A floating pool hose needs a little ballast near the cleaner, in the form of a C-shaped zinc core. This part covers the core and holds it on the hose. Radii count from the hose's axis. The core runs from 25.5 to 28.5 mm over 212 degrees and is 24 mm wide. It has three feet of 2 mm diameter on each edge and a 4 mm stub on its back, all 2 mm high, by which it can be held. The soft corrugated hose measures 23.5 mm over its ribs and 20.7 in its grooves, at a pitch of 5.3 mm. Owners push the piece on by hand, and it must then stay where it was put and not scratch the liner it may lie on. Chlorinated water and sun; 30,000 a year.

The liner asks for something softer than zinc, so I mould LDPE directly round the core, which the mould's halves hold by its feet and stub. They end flush with the surface, so the zinc needs its own coating there. For the stub that isn't enough: the weight hangs with its back down, so with a stub 2 mm high it would lie on the liner on the stub's flat end, whose edges would stand 0.06 mm proud of the round skin, and the coating would rub through. I therefore ask the core's designer to bring the stub down from 2 to 1.5 mm high, and a ridge in the mould, 5 mm wide, reaches in 0.5 mm to meet it. The ridge runs across the skin's full width, because the mould opens along the hose's axis and a mere pip would catch in the skin. The stub ends in a shallow groove, 0.4 mm clear of the liner, and only LDPE touches the liner there.

The skin is 2 mm thick all round, but 1.5 under the groove: 23.5 to 30.5 mm in radius and 28 mm wide. It covers 222 degrees, 5 more than the core at each end. The mouth is then 44 mm wide against a hose of 47. The core can't spread, so the soft hose gives the 3 mm as it is pushed in.

Friction alone could let the weight creep along the hose. A rib 1.4 mm high inside the C lies in one groove of the hose and fixes its place. The section has draft both ways from a parting across its middle.

The model, in build123d:

```python
"""Hose weight."""

import math
from build123d import *

HUB_DRAFT = math.tan(math.radians(0.9))
HOSE_R = 23.5
CLIP_R = 30.5  # outside of the skin
CLIP_CORE_W, CLIP_CORE_ANGLE, CLIP_SKIN, CLIP_ANGLE = 24, 212, 2, 222  # 35 g under water, about the lift of four hose sections
CLIP_STUB_R, CLIP_STUB_H = 2, 1.5  # lower than the skin, so that the zinc stays off the liner
CLIP_GROOVE_W = 5
CLIP_FOOT_R = 1
CLIP_RIB_H = 1.4
CLIP_CORE_T = CLIP_R - HOSE_R - 2 * CLIP_SKIN
SIDES = (1, -1)


def outline(plane, *corners):
    """A closed sketch through corners (u, v) or (u, v, corner radius)."""
    with BuildSketch() as flat:
        Polygon(*[c[:2] for c in corners], align=None)
        for u, v, radius in (c for c in corners if len(c) == 3):
            fillet(flat.vertices().sort_by_distance((u, v, 0))[0], radius)
    return plane * flat.sketch


def profile(*corners):
    """Half a section (radius, height), to be revolved about Z."""
    return outline(Plane.XZ, *corners)


def polar(radius, degrees):
    return radius * math.cos(math.radians(degrees)), radius * math.sin(math.radians(degrees))


def c_section(angle, inner_r, outer_r, width, draft, radius):
    """The section of a C that is parted across its middle, at the C's first end."""
    half, thin = width / 2, width / 2 * draft
    return outline(Plane.XZ.rotated((0, 0, -angle / 2)), (inner_r, 0), (inner_r + thin, -half, radius), (outer_r - thin, -half, radius), (outer_r, 0),
                   (outer_r - thin, half, radius), (inner_r + thin, half, radius))


def c_ends(angle, width, draft):
    """A sector whose end faces lean both ways from the parting."""
    reach, lean = 2 * HOSE_R, math.degrees(width / 2 * draft / HOSE_R)
    sector = lambda z, half: outline(Plane.XY.offset(z), (0, 0), *[polar(reach, half * k / 2) for k in range(-2, 3)])
    return [sector(-width / 2, angle / 2 - lean), sector(0, angle / 2), sector(width / 2, angle / 2 - lean)]


def make_hose_weight_core():
    inner = HOSE_R + CLIP_SKIN
    with BuildPart() as core:
        revolve(c_section(360, inner, inner + CLIP_CORE_T, CLIP_CORE_W, 1.5 * HUB_DRAFT, 1), Axis.Z)
        loft(c_ends(CLIP_CORE_ANGLE, CLIP_CORE_W + 1, 2 * HUB_DRAFT), ruled=True, mode=Mode.INTERSECT)
        # Three feet on each edge and a stub on its back hold it in the mould
        with BuildSketch(Plane.YZ.offset(inner + CLIP_CORE_T - 1)):
            Circle(CLIP_STUB_R)
        extrude(amount=CLIP_STUB_H + 1, taper=3)
        for side in SIDES:
            with BuildSketch(Plane.XY.offset(side * (CLIP_CORE_W / 2 - 1))):
                with PolarLocations(inner + CLIP_CORE_T / 2, 3, -90, 270):
                    Circle(CLIP_FOOT_R)
            extrude(amount=side * (CLIP_SKIN + 1), taper=3)
    return core.part


width = CLIP_CORE_W + 2 * CLIP_SKIN
with BuildPart() as clip:
    revolve(c_section(360, HOSE_R, CLIP_R, width, HUB_DRAFT, 2), Axis.Z)
    # A rib lies in a groove of the hose, so that the weight stays where it is put
    revolve(profile((HOSE_R + 0.5, -1.3), (HOSE_R + 0.5, 1.3), (HOSE_R - CLIP_RIB_H, 0.4), (HOSE_R - CLIP_RIB_H, -0.4)), Axis.Z)
    loft(c_ends(CLIP_ANGLE, width + 1, HUB_DRAFT), ruled=True, mode=Mode.INTERSECT)
    # The core's stub ends in a groove across the back. Its floor is flat at the stub, and has draft from there to both edges
    floor, half, reach = CLIP_R - CLIP_SKIN + CLIP_STUB_H, CLIP_GROOVE_W / 2, width / 2 + 1
    ease = reach * HUB_DRAFT
    with BuildPart(mode=Mode.SUBTRACT):
        extrude(outline(Plane.XZ, (floor, -CLIP_STUB_R), (floor, CLIP_STUB_R), (floor - ease, reach), (CLIP_R + 1, reach), (CLIP_R + 1, -reach), (floor - ease, -reach)),
                amount=CLIP_GROOVE_W, both=True)
        extrude(outline(Plane.YZ, (half, 0), (half + ease, reach), (-half - ease, reach), (-half, 0), (-half - ease, -reach), (half + ease, -reach)),
                amount=2 * CLIP_R, both=True, mode=Mode.INTERSECT)
    add(make_hose_weight_core(), mode=Mode.SUBTRACT)

result = clip.part
```
